Folding arm of a small quadcopter: it carries one motor and stands on the ground. 800,000 a year, all alike.

Datum: fold axis, arm along +X when open, heights above ground, mm.
- Lower journal: 6.1 across, heights 11 to 14.7, on a lug with a key at 225° to 265°, 1.3 high.
- Upper journal: 6.2 across, heights 17.3 to 19.3, under a cap. It has a notch of radius 2.6 near 210° and a ramp down to radius 2.8 for the folded position.
- Shroud: hangs from the cap down to height 13.8, round the barrel from about 220° to 326°, 9.1 across inside, centred at X -0.1, Y -0.15 to clear the lifted finger. Its end at 326° stops the open arm, and a buttress under the cap stops the folded beam; both back the key.
- Swing: 100° anticlockwise, held at both ends.
- Motor: 6 x 15 can, axis at X 16, top face at 22. Its two 0.5 leads leave the base and must run, hidden, to the hinge and in between the journals, round a post 4.8 across that stands on the lower journal up to height 17.1.
- Propeller hub starts at 23.4.
- Guard tongue, 0.6 thick, enters a 3 x 1 opening outboard from above.

Thrust is 0.16 N and motor torque 0.6 mN m; expect 1 m drops. Service must be able to push the motor out.

Hinge, spring, motor mount and foot are moulded as one piece in ABS, since every extra piece would be needed 800,000 times.

**Barrel.** The 6.25 mm bore runs on both journals. Its lower half is a closed ring, recessed for the key. Above a slot for the leads, the wall becomes a free finger, 0.9 mm thick at its tip. Its tooth lifts about 0.4 mm out of the notch when the arm folds.

**Beam.** It is 4.6 mm wide and about 6 mm deep, with a 1.7 mm channel for the leads, open above until a cover is pressed on.

**Pod.** A 5.5 mm long seat centres the can. Two pads, 0.14 mm tight across, grip it against the motor's torque, and two barbs close over its face. Their 32° undersides let the can be pushed out from below.

**Ends.** A 2 mm peg is the foot. Outboard, two ribs and a bridge form the guard's opening, with a 0.4 mm catch.

The part in build123d (millimetres):

```python
"""Arm."""

import math
from build123d import *

ARM = 16  # fold hinge to rotor
FOLD = 100  # all arms fold anticlockwise, one into each gap
DRAFT, SHUT_OFF = 1, 3  # lean of walls, and of faces on which the mould's halves meet
SEAM_Z = 9.7
WAIST_Z = 13.8
LUG_D = 9.8
LUG_TOP = 11
CAP_D = 10.5
CAP_SHIFT = 0.3
CAP_Z = 19.3
GATEWAY = 7.3  # opening in the shell behind each barrel
END_PLAY = 0.15  # above and below the barrel
BARREL_D = 8.6
COLLAR_D, COLLAR_TOP, COLLAR_END_X = 10.2, 16, -1.2
LIP_END_X = -2.4  # the collar's lower lip, under the slot for the leads
LEAD_SLOT_Z, LEAD_SLOT_TOP = 14.7, 16.2
STOP_ANGLE = 326  # a shoulder on the open arm meets the shroud's end squarely, and backs the key
KEY_START, KEY_END, KEY_TOP = 225, 265, 12.3  # key on the lug, flush with the barrel: the arm's stop at both ends
BARREL_BORE, JOURNAL_PLAY = 6.25, 0.15
FINGER_TIP, FINGER_T, FINGER_FILLET = 228, 0.9, 0.6  # the barrel's wall over the slot for the leads is the detent's finger; it tapers to its tip
TOOTH_ANGLE, TOOTH_R, TOOTH_FLANK, TOOTH_BACK, TOOTH_ROUND = 213, 2.6, 8, 22, 0.25  # its tooth: place, radius and angular widths
BEAM_Z, BEAM_W, BEAM_ROOT_H, BEAM_TIP_H = 15.2, 4.6, 8, 6.8
BEAM_BLEND = 0.6  # into the pod
COVER_Z = 17.4  # seam of the cover over the leads
CHANNEL_W, CHANNEL_Z = 1.7, 12.9
GUSSET = 1.1  # from the beam's walls up the barrel, under the cap
STUD_X, STUD_D, STUD_H, STUD_GRIP = (6.9, 9.8), 2.5, 1.2, 0.09  # the cover's studs
FOOT_D, FOOT_TIP_D = 2, 1.7
POD_D, POD_BASE_D, POD_BASE_Z, POD_CONE_Z = 9.4, 7.2, 4, 6
POD_FLOOR_Z = 5.2  # the floor is as thin as ABS fills
POD_SHOULDER_Z, NECK_Z, POD_TOP = 20.4, 21.2, 23
NECK_D = 8.1  # the neck's wall is as thin as ABS fills
VENT_W, VENT_TOP, VENT_FLOOR_W = 2.8, 9, 5.4
WINDOW_W, WINDOW_H, WINDOW_Z = 1.7, 0.8, 21.6
CLIP_X, CLIP_Z, CLIP_TOP, BRIDGE_Z, CLIP_FLAT_X = 6, 13, 17.5, 16.2, 3.9  # socket of 3 x 1 for the tongue of a clip-on propeller guard
CLIP_W, CLIP_GAP, BRIDGE_T = 5.2, 3, 1.1  # its ribs and bridge are as thin as ABS fills
CATCH_Z, CATCH_H, CATCH_RISE, CLIP_RUN_OUT = 14.3, 1.6, 0.4, 2.5  # a tongue 0.6 thick rides over the catch, which drops into its eye
MOTOR_GRIP, MOTOR_SEAT = 0.02, 5.5  # interference and length of the seat that centres the can
JAW_GRIP, JAW_H = 0.14, 0.8  # a pad under each window, with which the split pod clamps the can
MOTOR_BARB, BARB_RAMP = 0.24, 32  # over each window; its ramp springs the split neck off the mould's core, and off a can that is pushed out
GROOVE_W, RISER_R, LEAD_BEND = 1.4, 3.3, 1.6  # way of the leads up the pod
MOTOR_D = 6
MOTOR_L = 15
MOTOR_Z = 22  # front face of the can
SLOPE = math.tan(math.radians(DRAFT))
BARREL_Z, BARREL_TOP = LUG_TOP + END_PLAY, CAP_Z - END_PLAY
JAW_D, JAW_TOP = MOTOR_D - JAW_GRIP, WINDOW_Z - WINDOW_H / 2
FLARE = math.degrees(math.atan((LUG_D - BARREL_D) / 2 / (WAIST_Z - SEAM_Z)))


def polar(r, angle):
    return r * math.cos(math.radians(angle)), r * math.sin(math.radians(angle))


def block(x0, x1, y0, y1, z0, z1, taper=0):
    """A block between six faces; with taper, its sides lean in from z0."""
    with BuildPart() as part:
        with BuildSketch(Plane.XY.offset(z0)):
            with Locations(((x0 + x1) / 2, (y0 + y1) / 2)):
                Rectangle(abs(x1 - x0), abs(y1 - y0))
        extrude(amount=z1 - z0, taper=taper)
    return part.part


def pin(d, z0, z1, taper=0, at=(0, 0)):
    """An upright pin of diameter d at z0; with taper, it narrows toward z1."""
    with BuildPart() as part:
        with BuildSketch(Plane.XZ):
            Polygon((0, z0), (d / 2, z0), (d / 2 - abs(z1 - z0) * math.tan(math.radians(taper)), z1), (0, z1), align=None)
        revolve(axis=Axis.Z)
    return part.part.moved(Location(at))


def sector(r, start, end, z0, z1):
    """A slice of a disc about Z, from one angle to the other."""
    with BuildPart() as part:
        with BuildSketch(Plane.XY.offset(z0)):
            with BuildLine():
                CenterArc((0, 0), r, start, end - start)
                Polyline(polar(r, end), (0, 0), polar(r, start))
            make_face()
        extrude(amount=z1 - z0)
    return part.part


def running_d(z):
    """The barrel's bore less its play: both journals follow the bore's draft."""
    return BARREL_BORE - JOURNAL_PLAY + abs(z - LEAD_SLOT_Z) * SLOPE


def flare():
    return pin(LUG_D, SEAM_Z, WAIST_Z, FLARE)


def folded(x, y):
    """Where a point of the arm lies when it is folded."""
    return tuple((Rot(0, 0, FOLD) * Pos(x, y)).position)[:2]


def swing_room():
    """The way of the arm's beam and collar under a cap; its sides lean in, and are the stops."""
    reach, flank = CAP_D / 2 + 1.2, BEAM_W / 2 + 0.2  # the buttress meets the beam at the top of its flank
    lip = [folded(LIP_END_X - 0.25, y) for y in (COLLAR_D / 2 - 0.3, 2)]
    buttress = [folded(x, flank) for x in (6.4, 4.8)]
    stop = [polar(r, STOP_ANGLE) for r in (3, reach + 1)]
    with BuildPart() as room:
        with BuildSketch(Plane.XY.offset(WAIST_Z)):
            Polygon((-7.5, lip[0][1]), *lip, *stop, (reach, buttress[0][1]), *buttress, (-3.95, GATEWAY / 2), (-7.5, GATEWAY / 2), align=None)
        extrude(amount=CAP_Z - WAIST_Z, taper=SHUT_OFF)
        fillet(room.edges().group_by(Axis.Z)[-1].sort_by_distance((*polar(CAP_D / 2, STOP_ANGLE), CAP_Z))[0], 1)
    return room.part


def tooth_outline(angle):
    """The detent's tooth: a steep flank toward the fold, and a long back."""
    root = BARREL_BORE / 2 + 0.2
    return polar(root, angle + TOOTH_FLANK), polar(TOOTH_R, angle), polar(root, angle - TOOTH_BACK)


def beam():
    with BuildPart() as bar:
        for x, height in ((BARREL_BORE / 2 - 1, BEAM_ROOT_H), (ARM - MOTOR_D / 2 + 0.5, BEAM_TIP_H)):
            with BuildSketch(Plane.YZ.offset(x)):
                with Locations((0, BEAM_Z)):
                    SlotOverall(height, BEAM_W, rotation=90)
        loft()
    return bar.part


def blended_beam():
    with BuildPart() as bar:
        add(beam())
        add(pin(POD_D, VENT_TOP, POD_SHOULDER_Z, 0, (ARM, 0)))
        fillet(bar.edges(Select.NEW), BEAM_BLEND)
    return bar.part


def gusset(play=0):
    return pin(BARREL_D + 2 * (GUSSET + play), COVER_Z, COVER_Z + GUSSET + play, 45)


def pod():
    """The motor pod with its foot and guard clip, about the rotor's axis."""
    with BuildPart() as part:
        with BuildSketch(Plane.XZ) as profile:
            Polygon((0, 0), (FOOT_TIP_D / 2, 0), (FOOT_D / 2, POD_BASE_Z), (POD_BASE_D / 2, POD_BASE_Z + 0.1), (POD_D / 2, POD_CONE_Z), (POD_D / 2, POD_SHOULDER_Z),
                    (NECK_D / 2, NECK_Z), (NECK_D / 2, POD_TOP), (0, POD_TOP), align=None)
            for corner, radius in (((FOOT_TIP_D / 2, 0), 0.75), ((FOOT_D / 2, POD_BASE_Z), 0.3), ((POD_D / 2, POD_SHOULDER_Z), 1)):
                fillet(profile.vertices().sort_by_distance((*corner, 0))[0], radius)
        revolve(axis=Axis.Z)
        add(block(CLIP_FLAT_X, POD_D, -CLIP_W, CLIP_W, BRIDGE_Z, POD_TOP), mode=Mode.SUBTRACT)
        with BuildSketch(Plane.XZ) as rib:
            Polygon((MOTOR_D / 2 + 0.5, CLIP_Z), (CLIP_X, CLIP_Z), (CLIP_X, CLIP_TOP), (CLIP_X - BRIDGE_T, CLIP_TOP), (CLIP_X - BRIDGE_T, BRIDGE_Z),
                    (MOTOR_D / 2 + 0.5, BRIDGE_Z), align=None)
            fillet(rib.vertices().group_by(Axis.X)[-1] + rib.vertices().group_by(Axis.Y)[-1].sort_by(Axis.X)[:1], 0.3)
        extrude(amount=CLIP_W / 2, both=True)
        with BuildSketch(Plane.XZ):  # the tongue's way between the ribs, over the catch
            crest, out = CLIP_FLAT_X + CATCH_RISE, CLIP_Z - CLIP_RUN_OUT
            Polygon((POD_D, out), (POD_D, BRIDGE_Z), (CLIP_FLAT_X, BRIDGE_Z), (CLIP_FLAT_X, CATCH_Z + CATCH_H), (crest, CATCH_Z + CATCH_H / 3), (crest, CATCH_Z),
                    (CLIP_FLAT_X, CATCH_Z), (CLIP_FLAT_X, CLIP_Z), (POD_D / 2 + 0.1, out), align=None)
        extrude(amount=CLIP_GAP / 2, both=True, mode=Mode.SUBTRACT)
    return part.part


def lower_bore():
    """The hollows that are open downward: the bearing on the frame's journal, and the way of its key."""
    foot = (running_d(BARREL_Z) + JOURNAL_PLAY) / 2
    with BuildPart() as bore:
        with BuildSketch(Plane.XZ):
            Polygon((0, BARREL_Z), (foot + 0.3, BARREL_Z), (foot, BARREL_Z + 0.3), (BARREL_BORE / 2, LEAD_SLOT_Z), (0, LEAD_SLOT_Z), align=None)
        revolve(axis=Axis.Z)
        add(sector(LUG_D, KEY_START - FOLD, KEY_END, BARREL_Z, KEY_TOP + 2 * END_PLAY) & flare())
    return bore.part


def arm_bores(top=POD_TOP + 1):
    """The hollows that are open upward: the barrel's upper bore, lead channel, motor seat and the groove between them."""
    seat, ledge, floor = (MOTOR_D - MOTOR_GRIP) / 2, MOTOR_Z - MOTOR_L, POD_FLOOR_Z
    mouth = seat + (POD_TOP - ledge - MOTOR_SEAT) * SLOPE * 0.6
    groove = ARM - RISER_R - 0.3
    with BuildPart() as bores:
        with BuildSketch(Plane.XZ):
            rim = (running_d(BARREL_TOP) + JOURNAL_PLAY) / 2
            Polygon((0, LEAD_SLOT_Z), (BARREL_BORE / 2, LEAD_SLOT_Z), (rim, BARREL_TOP - 0.2), (rim + 0.2, BARREL_TOP), (rim + 0.2, top), (0, top), align=None)
        revolve(axis=Axis.Z)
        with BuildSketch(Plane.XZ):
            with Locations((ARM, 0)):
                Polygon((0, floor), (seat - 0.55, floor), (seat - 0.5, ledge), (seat, ledge), (seat, ledge + MOTOR_SEAT),
                        (mouth, POD_TOP - 0.3), (mouth + 0.15, POD_TOP), (mouth + 0.15, top), (0, top), align=None)
        revolve(axis=Axis((ARM, 0, 0), (0, 0, 1)))
        for start, bed in ((2, LEAD_SLOT_Z), (BARREL_D / 2 + GUSSET, CHANNEL_Z)):  # the channel steps up, and the barrel's lower half stays a closed ring
            with BuildSketch(Plane.YZ.offset(start)) as channel:
                wall = [(CHANNEL_W / 2 + (z - CHANNEL_Z) * SLOPE * 0.6, z) for z in (bed, top)]
                Polygon(*wall, *[(-y, z) for y, z in reversed(wall)], align=None)
                fillet(channel.vertices().group_by(Axis.Y)[0], 0.7)
            extrude(amount=ARM - POD_D / 2 - start)
        for x in STUD_X:
            add(pin(STUD_D - STUD_GRIP, COVER_Z - STUD_H - 0.1, top, 0, (x, 0)))
        with BuildSketch(Plane.XZ) as way:
            Polygon((groove, floor), (ARM - 1, floor), (ARM - 1, top), (groove - 1.5, top), (groove - 1.5, CHANNEL_Z + 1), (groove - 0.1, CHANNEL_Z + 1), align=None)
            fillet(way.vertices().sort_by_distance((groove, floor, 0))[0], LEAD_BEND + 0.3)
        slit = extrude(amount=GROOVE_W, both=True, mode=Mode.PRIVATE)
        add(slit & block(groove - 3, ARM + 1, -GROOVE_W / 2 - 0.15, GROOVE_W / 2 + 0.15, top, floor, DRAFT / 2))
    return bores.part


def motor_catch():
    """A rib that carries the motor's seat up to the window, the pad on it that grips the can, and the barb over the can's face."""
    seat, under = (MOTOR_D - MOTOR_GRIP) / 2, WINDOW_Z + WINDOW_H / 2
    tip, back, foot = seat - MOTOR_BARB, MOTOR_D / 2 + 0.5, MOTOR_Z - MOTOR_L + MOTOR_SEAT
    crest = under + MOTOR_BARB / math.tan(math.radians(BARB_RAMP))
    with BuildPart() as catch:
        with BuildSketch(Plane.YZ):
            Polygon((seat, foot), (back, foot), (back, POD_TOP), (seat + 0.15, POD_TOP), (tip, crest + 0.1), (tip, crest), (seat, under), align=None)
        extrude(amount=WINDOW_W / 2 - 0.2, both=True)
        with BuildSketch(Plane.YZ):
            Polygon((back, JAW_TOP), (JAW_D / 2, JAW_TOP), (JAW_D / 2, JAW_TOP - JAW_H), (back, JAW_TOP - 3 * JAW_H), align=None)
        add(revolve(axis=Axis.Z, mode=Mode.PRIVATE) & block(0.2 - WINDOW_W / 2, WINDOW_W / 2 - 0.2, 0, back, foot, POD_TOP))
    return catch.part


def detent_finger():
    """It stands free over the slot for the leads, which are laid in through the gap at its tip."""
    inner, outer = BARREL_BORE / 2, BARREL_D / 2
    root = math.degrees(math.acos(COLLAR_END_X / outer))
    with BuildPart() as finger:
        with BuildSketch(Plane.XY.offset(LEAD_SLOT_TOP)):
            with BuildLine():
                arc = ThreePointArc(polar(outer, root), polar(inner + FINGER_T + 0.1, 180), polar(inner + FINGER_T, FINGER_TIP))
                Polyline(arc @ 1, (COLLAR_END_X, polar(-COLLAR_END_X / abs(math.cos(math.radians(FINGER_TIP))), FINGER_TIP)[1]), arc @ 0)
            make_face()
        extrude(amount=BARREL_TOP - LEAD_SLOT_TOP, dir=(0, 0, 1))
        with BuildSketch(Plane.XZ):  # fillet under its root
            with Locations((COLLAR_END_X - FINGER_FILLET, LEAD_SLOT_TOP - FINGER_FILLET)):
                Rectangle(FINGER_FILLET, FINGER_FILLET, align=Align.MIN)
                Circle(FINGER_FILLET, mode=Mode.SUBTRACT)
        add(extrude(amount=-outer, mode=Mode.PRIVATE) & pin(BARREL_D - 0.2, WAIST_Z, CAP_Z))
    return finger.part


def detent_tooth():
    with BuildPart() as tooth:
        with BuildSketch(Plane.XY.offset(LEAD_SLOT_TOP)) as plan:
            flank, tip, back = tooth_outline(TOOTH_ANGLE)
            Polygon(flank, tip, back, polar(BARREL_BORE / 2 + 0.5, TOOTH_ANGLE - TOOTH_FLANK), align=None)
            fillet(plan.vertices().sort_by_distance((*tip, 0))[0], TOOTH_ROUND)
        extrude(amount=BARREL_TOP - LEAD_SLOT_TOP, dir=(0, 0, 1))
        add(pin(2 * TOOTH_R + 0.9, BARREL_TOP, BARREL_TOP - 0.6, 40), mode=Mode.SUBTRACT)  # lead-in for the upper journal
    return tooth.part


with BuildPart() as arm:
    add(flare() & block(-LUG_D, LUG_D, -LUG_D, LUG_D, BARREL_Z, WAIST_Z))
    add(pin(BARREL_D, WAIST_Z, BARREL_TOP))
    chamfer(arm.edges().group_by(Axis.Z)[-1], 0.15)
    add(pin(COLLAR_D, WAIST_Z, COLLAR_TOP) & block(LIP_END_X, COLLAR_D, 0, COLLAR_D, 0, CAP_Z))
    add(block(-COLLAR_D, COLLAR_END_X, -COLLAR_D, COLLAR_D, LEAD_SLOT_Z, CAP_Z), mode=Mode.SUBTRACT)
    add(detent_finger())
    add(blended_beam() & (block(0, ARM - MOTOR_D / 2, -BEAM_W, BEAM_W, 0, COVER_Z) + gusset()))
    add(pin(CAP_D, WAIST_Z, COVER_Z, 0, (0, -CAP_SHIFT)) & swing_room() & block(2, ARM, -BEAM_W, 0, WAIST_Z, COVER_Z))  # shoulder of the open stop
    with Locations((ARM, 0, 0)):
        add(pod())
    add(arm_bores(), mode=Mode.SUBTRACT)
    add(lower_bore(), mode=Mode.SUBTRACT)
    add(detent_tooth())
    with Locations(Pos(ARM, 0), Pos(ARM, 0) * Rot(0, 0, 180)):
        add(motor_catch())
    for side in (-1, 1):
        with BuildSketch(Plane.XZ.offset(side * 1.5)) as vent:
            with Locations((ARM, POD_FLOOR_Z)):
                Rectangle(VENT_W, VENT_TOP - POD_FLOOR_Z, align=(Align.CENTER, Align.MIN))
            fillet(vent.vertices().group_by(Axis.Y)[-1], 0.4)
            with Locations((ARM, WINDOW_Z)):
                RectangleRounded(WINDOW_W, WINDOW_H, 0.2)
        extrude(amount=side * POD_D / 2, mode=Mode.SUBTRACT)
        add(block(ARM - VENT_W / 2, ARM + VENT_W / 2, side * VENT_FLOOR_W / 2, side * POD_D, POD_BASE_Z - 1, POD_CONE_Z), mode=Mode.SUBTRACT)

result = arm.part
```
